Close the back of the reducer that bends a robot's wrist. Its flange's outer face is the datum.

The flange is Ø136, with eight holes for M5 screws on Ø122. These screws pass through your piece, then the flange, and hold the reducer to the wrist. A round body, Ø107.9, stands 14 mm out from the flange. The input shaft turns in the middle of its back face and ends flush with it. Grease comes out of Ø12 holes in that face, on a Ø72 circle, in line with the screws. One of them needs an outlet, closed by an M8 × 8 set screw.

The joint carries 520 N m at peak by friction, so the screws must stay tight. Screw heads are Ø8.5. Coolant and knocks come from outside. We need 300 a year.

The piece is a shallow cup with a rim. Its Ø108 bore slides over the reducer's body and so centres itself. The floor's inside stands 16 mm out, 2 mm clear of the turning shaft.

The rim lies under the heads of screws that hold by friction: 520 / 0.061 / 8 is 1.07 kN of slip a screw, and at a friction of 0.15 that takes 1.07 / 0.15 = 7.1 kN of clamping. The rim is therefore solid metal, 6 mm thick, and not thin sheet with a gasket, which would settle and let the screws go slack. Liquid sealant on the rim's face and on the outlet's thread keeps the grease in and the coolant out.

An M5 of class 8.8 gives only about 7 kN, so the screws must be of class 12.9, tightened to 9 kN. A torque wrench may miss that by a fifth, which leaves 7.2 to 10.8 kN: just enough. A head bears only on its flat, which may be as small as Ø8.03, round a Ø5.5 hole. That is 27 mm², and 10.8 kN presses 400 MPa on it. The rim as drawn, of 6061-T6, yields at about 275 MPa, so the heads would sink in and the screws go slack. It must be of 7075-T6, which yields at about 440 MPa in bar this thick. The full torque of class 12.9, about 12.4 kN, would press 460 MPa and sink the heads even there.

The cup's outside is limited by those heads. They reach in to a radius of 56.75 mm, so the cup is Ø113 and clears them by 0.25 mm. That leaves a wall of 2.5 mm, which carries no load. The floor is 9 mm thick and gives the M8 outlet its thread, in line with one of the grease holes.

Aluminium, turned and drilled, suits a round piece like this and needs no tooling. For the screw heads' sake it must be 7075-T6, not 6061-T6.

The part in build123d (millimetres):

```python
"""Reducer cover. z runs outward from the wrist's centre; the flange's outer face, the datum, lies at z = 82."""

import math
from typing import NamedTuple
from build123d import *

PITCH = {3: 0.5, 4: 0.7, 5: 0.8, 6: 1, 8: 1.25, 10: 1.5, 12: 1.75, 16: 2, 20: 2.5}
CLEAR = {3: 3.4, 4: 4.5, 5: 5.5, 6: 6.6, 8: 9, 10: 11, 12: 13.5, 16: 17.5, 20: 22}
COUNTERBORE = {4: 8, 5: 10, 6: 11, 8: 15, 10: 18, 12: 20}
LEAD = 0.5  # lead-in chamfer
ROOT_FILLET = 0.8  # for rounded inner corners, of which this piece has none
POINT, REAM_POINT = (math.tan(math.radians(90 - angle / 2)) for angle in (140, 118))  # a drill's point, per radius; of the one before a reamer
UP, DOWN, REAR, FRONT, FAR, NEAR = (Vector(*v) for v in ((0, 0, 1), (0, 0, -1), (1, 0, 0), (-1, 0, 0), (0, 1, 0), (0, -1, 0)))


class Holes(NamedTuple):
    spots: list
    out: Vector
    d: float
    depth: float
    kind: str = "drill"  # drill, tap or ream
    blind: bool = False
    sink: tuple = ()  # counterbore: diameter, depth; a depth of 0 is a countersink

    def point(self):
        return REAM_POINT if self.kind == "ream" else POINT

    def cutters(self):
        r = self.d / 2
        core = r - PITCH[self.d] / 2 if self.kind == "tap" else r - 0.1 * (self.kind == "ream")
        tip = self.depth + (2.5 * PITCH[self.d] if self.kind == "tap" else 1.5 * (self.kind == "ream"))
        mouth = [(0, 1), (r, 1)]
        if self.sink:
            wide, deep = self.sink[0] / 2, self.sink[1]
            mouth = [(0, 1), (wide, 1), (wide, -deep), (r, -deep or r - wide)]
        end = [(r, -self.depth), (core, -self.depth), (core, -tip), (0, -tip - core * self.point())] if self.blind else [(r, -self.depth - 1), (0, -self.depth - 1)]
        hole = lathe_solid(list(dict.fromkeys(mouth + end)))
        return [facing(p, self.out) * hole for p in self.spots]

    def heads(self, lift=0):
        """Where screw heads bear: on the counterbore's floor, or lift above the mouth."""
        return [facing(Vector(p) + self.out * (lift or -(self.sink or (0, 0))[1]), self.out) for p in self.spots]


def tapped(spots, out, d, depth, blind=True):
    return Holes(spots, out, d, depth, "tap", blind)


def clear(spots, out, m, depth, sunk=0):
    return Holes(spots, out, CLEAR[m], depth, sink=(COUNTERBORE[m], sunk) if sunk else ())


def machine(features):
    add([cutter for feature in features for cutter in feature.cutters()], mode=Mode.SUBTRACT)


def polar(r, angle):
    return r * math.cos(math.radians(angle)), r * math.sin(math.radians(angle))


def facing(at, z, x=None):
    return Plane(origin=at, z_dir=z, x_dir=x or (FAR if abs(Vector(z).X) > 0.9 else REAR)).location


def ring(centre, axis, r, n, start=0, step=None):
    """n points round an axis, counted from x (from y, round the x axis)."""
    u, v = (FAR, UP) if axis.X else (REAR, UP) if axis.Y else (REAR, FAR)
    return [Vector(centre) + u * a + v * b for a, b in (polar(r, start + k * (step or 360 / n)) for k in range(n))]


def circle_of(z, r, n, start=0):
    return ring((0, 0, z), UP, r, n, start)


def lathe_solid(outline):
    return Solid.revolve(Face(Wire.make_polygon([(r, 0, z) for r, z in outline])), 360, Axis.Z)


def eased(outline, lead=LEAD):
    """An (r, z) outline, counter-clockwise, with its square outer corners chamfered."""
    points, out = [Vector(p) for p in outline], []
    for a, b, c in zip(points[-1:] + points, points, points[1:] + points[:1]):
        u, v = (b - a).normalized(), (c - b).normalized()
        square = b.X > 0 and u.cross(v).Z > 0.99 and min((b - a).length, (c - b).length) > 2.5 * lead
        out += [b - u * lead, b + v * lead] if square else [b]
    return [(round(p.X, 3), round(p.Y, 3)) for p in out]


BEND_CARRIER_R = 36
BEND_SEAT = 70
BEND_CASE_D = 108
BEND_BOLT_R = 61
BEND_FLANGE_D = 136
BEND_FLANGE_TO = BEND_SEAT + 12
BEND_BACK = BEND_SEAT + 26
COVER_RIM, COVER_CROWN = BEND_FLANGE_TO + 6, BEND_BACK + 11
COVER_OUTLET = tapped(circle_of(COVER_CROWN, BEND_CARRIER_R, 1, 67.5), UP, 8, COVER_CROWN - BEND_BACK - 2, False)
REDUCER_COVER = eased([(BEND_CASE_D / 2, BEND_FLANGE_TO), (BEND_FLANGE_D / 2, BEND_FLANGE_TO), (BEND_FLANGE_D / 2, COVER_RIM), (56.5, COVER_RIM), (56.5, COVER_CROWN), (0, COVER_CROWN), (0, BEND_BACK + 2), (BEND_CASE_D / 2, BEND_BACK + 2)])
REDUCER_COVER_HOLES = clear(circle_of(COVER_RIM, BEND_BOLT_R, 8, 22.5), UP, 5, COVER_RIM - BEND_FLANGE_TO)
outline = REDUCER_COVER
features = [REDUCER_COVER_HOLES, COVER_OUTLET]
roots = ()
root_r = ROOT_FILLET

with BuildPart() as piece:
    with BuildSketch(Plane.XZ) as section:
        Polygon(*outline, align=None)
        for root in roots:
            fillet(section.vertices().sort_by_distance(root)[0], root_r)
    revolve(axis=Axis.Z)
    if features:
        machine(features)

result = piece.part
```
